Please design the lug on which a hydraulic cylinder's lower end pivots. Each machine has four, all alike, which makes 400 a year.

The datum is the pivot axis. The lug stands on a flat steel seat 37 mm below it. Two of the seats are on a base tube; the other two are flats on round stubs, only 49 mm wide across the axis; along it they reach at least 30 mm to each side of the lug's middle. The cylinder ends in a fork with a slot 21 mm wide. The slot reaches 28 mm above the axis, and the fork's tips are rounded at 24 mm radius about it. A 20 mm pin runs in a bronze bush, 25 mm outside and 20 mm long, that is pressed into the lug.

The cylinder pushes with 19.6 kN and pulls with 13.5 kN. Two of the four swing by about 6 degrees in each stroke. Grease, scale and dust are normal.

The fork decides most of this lug. A 20 mm plate stands in the 21 mm slot with 0.5 mm on each side, and it is as long as the bush. I cut it by laser from S355.

The lug is 46 mm wide, so it fits on the 49 mm flat with 1.5 mm to spare on each side. That is too narrow for a fillet that carries, so on the stubs the load goes through fillets along the two 46 mm faces, 4 mm thick in the throat. The pull loads them with 13,500 / (2 x 46 x 4) = 37 MPa. Its top is a half circle of 23 mm radius about the axis, 5 mm short of the slot's end, and the cylinder can swing without touching it. Below, the fork's tips stay 13 mm above the seat, which leaves room for the weld.

The bush's seat, 25 mm, is drilled and reamed after welding, since the heat would pull a finished bore out of round and out of line. The pull loads the two strips beside it: 13,500 / ((46 - 25) x 20) = 32 MPa. The push presses on the seat with 19,600 / (25 x 20) = 39 MPa.

CAD program (build123d, mm):

```python
"""Cylinder socket."""

from math import radians, sin, tan
from build123d import *

REAR = (0, 1, 0)
UP = (0, 0, 1)
CUT = Mode.SUBTRACT
BUSH_D = 25
LUG_T = 20
SOCKET_H = 37
SOCKET_R = 23


def outline(points):
    """A face through the points; a third number rounds that corner."""
    corners, turns = [Vector(*p[:2]) for p in points], []
    for k, (point, corner) in enumerate(zip(points, corners)):
        if len(point) == 2 or not point[2]:
            turns.append([corner])
            continue
        back, on = (corners[k - 1] - corner).normalized(), (corners[(k + 1) % len(corners)] - corner).normalized()
        half, r = radians(back.get_angle(on)) / 2, point[2]
        turns.append([corner + back * (r / tan(half)), corner + (back + on).normalized() * (r / sin(half) - r), corner + on * (r / tan(half))])
    edges = []
    for turn, following in zip(turns, turns[1:] + turns[:1]):
        if len(turn) == 3:
            edges.append(Edge.make_three_point_arc(*turn))
        if (following[0] - turn[-1]).length > 1e-6:
            edges.append(Edge.make_line(turn[-1], following[0]))
    return Face(Wire(edges))


def prism(sketch, axis, start, end, mode=Mode.ADD):
    """Extrudes the sketch along an axis. It is drawn in (y, z) for x, in (x, z) for y, in (x, y) for z."""
    plane = {"x": Plane.YZ.offset(start), "y": Plane.XZ.offset(-end), "z": Plane.XY.offset(start)}[axis]
    extrude(plane * sketch, amount=end - start, dir=plane.z_dir, mode=mode)


def slab(sketch, axis, thickness, mode=Mode.ADD):
    prism(sketch, axis, -thickness / 2, thickness / 2, mode)


def at(place, along=UP, across=None):
    """The place of a copy whose z points along, and whose x points across."""
    return Location(Plane(place, x_dir=across, z_dir=along))


def drill(places, along, d, depth, bore=None, sink=None, blind=False):
    """Holes from the places; bore is a counterbore (d, depth), sink a countersink's diameter; a blind hole ends in the drill's point."""
    mouth = [(bore[0] / 2, 0), (bore[0] / 2, bore[1]), (d / 2, bore[1])] if bore else [(sink / 2, 0), (d / 2, (sink - d) / 2)] if sink else [(d / 2, 0)]
    tool = Solid.revolve(Plane.XZ * outline([(0, 0), *mouth, (d / 2, depth), (0, depth + 0.3 * d * blind)]), 360, Axis.Z)
    add([at(place, along) * tool for place in places], mode=CUT)


with BuildPart() as p:
    r = SOCKET_R
    slab(outline([(-r, -SOCKET_H), (r, -SOCKET_H), (r, r, r), (-r, r, r)]), "y", LUG_T)
    drill([(0, -LUG_T / 2, 0)], REAR, BUSH_D, LUG_T)

result = p.part
```
